The hanging leg of a pouring robot is swung by a link that pushes on this lever. Datum: the leg's pivot axis; x along that axis toward the link, y to the rear, z up along the leg.

The lever rises from the leg's head, a steel block whose top is at z 66 and which spans x −111 to −26 and y −64 to 64. It holds a 16 mm pin parallel to the pivot, 180 mm from it and 28.5° forward of the z axis. A round boss of 35 mm carries the pin on from the lever toward the link, whose middle runs at x 30. The link pulls and pushes along y with up to 8.4 kN. An arm housing fills the room from x −24 on, up to 100 mm above the pivot. On the block's top, a plug and a breather stand behind y 2. Twelve a year.

The link runs far to one side, so the lever is twisted more than bent. With 50 mm plate standing at the block's outer edge, from x −111 to −61, the link's force acts 116 mm from its middle. That is 970 Nm of twist, against 775 Nm of bending at the foot.

I flame-cut it from S355, which at this thickness has to be preheated for welding to the block. The outline tapers from 57 mm at the foot to 34 mm under a 35 mm round eye. The foot ends at y −4, clear of the plug.

A recess 16 mm deep in the outer face, inside a 7 mm rim, takes out weight. The 34 mm web behind it still carries the twist: even in its narrowest part the shear stress stays below 120 MPa at the peak load.

The eye is reamed to 16 mm after welding, in line with the boss, because the pin passes through both.

The model, in CadQuery:

```python
"""Lever."""

import math
import cadquery as cq

LEG_HEAD_FACES = (-111, -26)
LEG_HEAD_TOP = 66
LEVER_R, LEVER_ANGLE, LEVER_BOSS, LEVER_T, LEVER_ROOT, LEVER_RIM, LEVER_RECESS, LEVER_BORE = 180, 28.5, 35, 50, (-4, -61), 7, 16, 16
LEVER_PIN = cq.Vector(0, -LEVER_R * math.sin(math.radians(LEVER_ANGLE)), LEVER_R * math.cos(math.radians(LEVER_ANGLE)))


def lever_outline(inset=0):
    along = LEVER_PIN.normalized()
    side = cq.Vector(0, along.z, -along.y) * (LEVER_BOSS / 2 - 0.5 - inset)
    top, foot = LEVER_PIN - along * (3 * inset), LEG_HEAD_TOP + inset
    return [
        (LEVER_ROOT[0] - 1.9 * inset, foot),
        (top + side).toTuple()[1:],
        (top - side).toTuple()[1:],
        (LEVER_ROOT[1] + 0.6 * inset, foot),
    ]


# the lever is welded to the leg's head, and the boss to the lever
face, eye = LEG_HEAD_FACES[0], LEVER_PIN.toTuple()[1:]
head = cq.Workplane("YZ", origin=(face, 0, 0))
boss = head.moveTo(*eye).circle(LEVER_BOSS / 2).extrude(LEVER_T)
recess = head.polyline(lever_outline(LEVER_RIM)).close().extrude(LEVER_RECESS).edges("|X").fillet(4.5)
bore = head.moveTo(*eye).circle(LEVER_BORE / 2).extrude(LEVER_T)

lever = (
    head.polyline(lever_outline()).close().extrude(LEVER_T)
    .union(boss)
    .cut(recess)
    .cut(bore)
)

result = lever
```
